- Stops a service lid from bowing between its fasteners, so that its foam seal is pressed all round.
- The lid is a flat 2 mm aluminium sheet, 220 × 400. Datum: its centre and underside.
- It covers an opening of 146 × 350 with 15 mm corners. A foam ring 10 wide lies round the opening.
- Three fasteners hold the lid: at 90 to one side, 132 ahead and 132 behind; and at 90 to the other side, in the middle.
- The foam pushes with up to 35 kPa over 10,000 mm², about 350 N.
- Below the lid 30 mm of depth is free.
- The lid is lifted off by hand, and its outside must stay free of extra holes. It sits above the waterline, in spray.
- 240 a year.

Three fasteners on a thin lid leave long unsupported edges, and the answer is depth. The part is a channel, laser-cut from 1.5 mm 5052 and folded twice, with flanges 15 mm deep. Its second moment of area is about 2,500 mm⁴ for bending along its length; the lid's own 2 mm sheet has 220 × 2³ / 12 = 147.

At 132 × 320 it passes through the opening with 7 mm to spare at each side and 15 at each end, so the lid drops in without careful aim. The flanges point down into the free depth, and the flat web lies against the lid.

That web gives a wide face for bonding, so neither part needs a hole and nothing new can leak. Two plain bends and no cut-outs keep the piece cheap.

The model, in CadQuery:

```python
"""Lid stiffener. A channel under the lid, so that three fasteners press the gasket all round."""

import cadquery as cq

LID_STIFFENER = (132, 320, 15)

wide, long, high = LID_STIFFENER
t = 1.5  # the sheet, bent at one thickness' radius

inside = (
    cq.Workplane("XY", origin=(0, 0, -high))
    .box(wide - 2 * t, long, high - t, centered=(True, True, False))
    .edges("|Y and >Z")
    .fillet(t)
)

result = (
    cq.Workplane("XY", origin=(0, 0, -high))
    .box(wide, long, high, centered=(True, True, False))
    .edges("|Y and >Z")
    .fillet(2 * t)
    .cut(inside)
)
```
